This is the foot of a robot's camera tower, 60 a year, and joins the tower's walls to the deck. From the tower's centre on the deck, M8 threads lie 90 mm fore and aft by 171 to each side, 6 mm locating pegs stand at 171 to each side, and a cable grommet 46 across rises in the middle; the side walls' outer faces are at 159 and the sheets are 3 mm thick, while front and rear sheets have their outer faces at 115 and are 1.9 and 3 mm thick. A 100 N push 826 mm above the deck loads each bolt with up to 230 N; covers outside the side walls leave room out to 187 mm, and rain reaches the deck.

The bolts lie outside the walls, so the plate must reach out under them. I laser-cut it flat from 4.76 mm 5052, which welds to the tower's aluminium sheets.

Inside the walls it measures 225 × 311 mm. On each side an ear 204 wide passes beneath the wall and ends at 182, within the covers' room. The screws can then be driven from outside.

A bolt pulls 12 mm outside the wall: 230 × 12 = 2,760 N mm. On a strip 24 mm wide, with 91 mm³, that is 30 MPa.

Bolt holes are 9 mm and peg holes 6.4, so the pegs set the position. These holes lie outside the walls and the plate alone does not seal them: rain would follow the gaps, 0.5 mm round each bolt and 0.2 round each peg, through the deck. So butyl tape closely rings each bolt and peg under the plate, and bolting down squeezes it into these gaps. The bolts are tightened again once the tape has settled. A 52 mm hole clears the grommet by 3 mm all round. The plate is powder coated with the welded tower.

The part in FreeCAD (millimetres):

```python
"""Tower base."""

import math
import FreeCAD as App
import Part
from FreeCAD import Vector

SKIN = 1.9
SHEET = 3.04
PLATE = 4.76
CLEAR = {3: 3.4, 4: 4.5, 5: 5.5, 6: 6.6, 8: 9.0}
PEG = (6, 16)  # self-clinching pilot pins: diameter and length
DECK_Z = 470
TOWER_X, TOWER_Y, LEAN_X, LEAN_Y = 115, 159, 1.5, 2.5  # half sizes at the foot, and the lean of the walls
TOWER_EAR, TOWER_BOLT_Y = (102, 182), 171  # the base reaches out under the silver covers
TOWER_BOLTS, TOWER_PEGS = [(x, s * TOWER_BOLT_Y) for x in (-90, 90) for s in (-1, 1)], [(0, s * TOWER_BOLT_Y) for s in (-1, 1)]
HARNESS_D = 40


def tan(degrees):
    return math.tan(math.radians(degrees))


def holes(spots, d, depth):
    return [Part.makeCylinder(d / 2, depth, Vector(x, y, 0)) for x, y in spots]


def rounded(x, y, r):
    box = Part.makeBox(x[1] - x[0], y[1] - y[0], PLATE, Vector(x[0], y[0], 0))
    upright = [e for e in box.Edges if e.BoundBox.ZLength > PLATE / 2]
    return box.makeFillet(r, upright)


def tower_x(z):
    return TOWER_X - (z - DECK_Z) * tan(LEAN_X)


def tower_y(z):
    return TOWER_Y - (z - DECK_Z) * tan(LEAN_Y)


def inner_y(z):
    """Up to the side walls, less the gap for the weld."""
    return tower_y(z) - SHEET - 0.15


x, y = tower_x(DECK_Z + PLATE), inner_y(DECK_Z + PLATE)
ear_x, ear_y = TOWER_EAR
base = rounded((-x + SKIN + 0.1, x - SHEET - 0.1), (-y, y), 1)
base = base.fuse(rounded((-ear_x, ear_x), (-ear_y, ear_y), 8)).removeSplitter()

cutters = holes(TOWER_BOLTS, CLEAR[8], PLATE)  # butyl tape rings each bolt and peg under the plate
cutters += holes(TOWER_PEGS, PEG[0] + 0.4, PLATE)
cutters += holes([(0, 0)], HARNESS_D + 12, PLATE)

result = base.cut(cutters)
Part.show(result)
```
